Drives a 16 mm wide AT5 belt of 5 mm pitch that moves a carriage 110 mm for each turn. The belt's teeth are 1.2 mm high and 2.5 mm wide at the tip, with 25 degree flanks, and wrap half the circumference; the carriage must return within 0.1 mm, so play between belt and teeth counts. Its shaft is 20 mm thick with a 6 mm key whose top is 12.5 mm from the axis and whose straight flanks are 10 mm long, and flanged spacers on both sides stand 18 mm apart. Torque reaches 9 N m and the belt's pull 1,542 N, in dry indoor air; the need is 400 a year.

A feed of 110 mm at 5 mm pitch means 22 teeth. Eleven are engaged; at 56 N each they hold 616 N at low speed, against 514 N at full torque.

The gaps are 2.5 mm wide at the floor, the same as the belt's tooth tips. A standard gap would leave 0.2 mm of play, twice the allowed error.

At 400 a year it pays to saw slices from toothed 6061-T6 bar, then face and bore them in soft jaws and broach the keyway. No tooth is cut piece by piece. The slice is 18 mm wide, to fill the space between the spacers.

The bore is 20 H7. The keyway's floor is 12.8 mm from the axis, 0.3 mm over the key, and it lies under a tooth, where 2.6 mm of metal remains to the nearest gaps. At 10 mm radius 9 N m is 900 N; on 2.5 x 10 mm of key flank that is 36 MPa, which aluminium carries.

The part in CadQuery (millimetres):

```python
"""Drive pulley."""

from math import cos, pi, radians, sin, tan
import cadquery as cq

LEAD = 0.5  # lead-in at both ends of the bore
TEETH = 22
TOOTH_H = 1.2
TOOTH_TIP = 2.5
FLANK = 25
LAND_R = 16.9
ROOT_R = LAND_R - TOOTH_H
BIG_BEARING = (20, 42, 12)  # 6004, sealed
SHAFT_D = BIG_BEARING[0]
KEY_W = 6
KEYWAY_TO = 12.8
PULLEY_W = 18
GROOVE_FLOOR = TOOTH_TIP  # AT5 with zero-backlash gaps, which the belt's teeth fill


def pulley_teeth():
    """Corners of the AT5 toothed bar, with a groove on +Y."""
    mouth = GROOVE_FLOOR / 2 + TOOTH_H * tan(radians(FLANK))
    rim = (LAND_R ** 2 - mouth ** 2) ** 0.5
    groove = [(mouth, rim), (GROOVE_FLOOR / 2, ROOT_R), (-GROOVE_FLOOR / 2, ROOT_R), (-mouth, rim)]
    turns = [2 * pi * i / TEETH for i in range(TEETH)]
    return [(u * cos(a) - v * sin(a), u * sin(a) + v * cos(a)) for a in turns for u, v in groove]


pulley = (
    cq.Workplane("XY")
    .polyline(pulley_teeth())
    .close()
    .extrude(PULLEY_W)
    .faces(">Z")
    .workplane()
    .hole(SHAFT_D)
    .edges("%CIRCLE")
    .chamfer(LEAD)
)
keyway = cq.Workplane("XY").box(KEYWAY_TO, KEY_W, PULLEY_W, centered=(False, True, False))

result = pulley.cut(keyway)
```
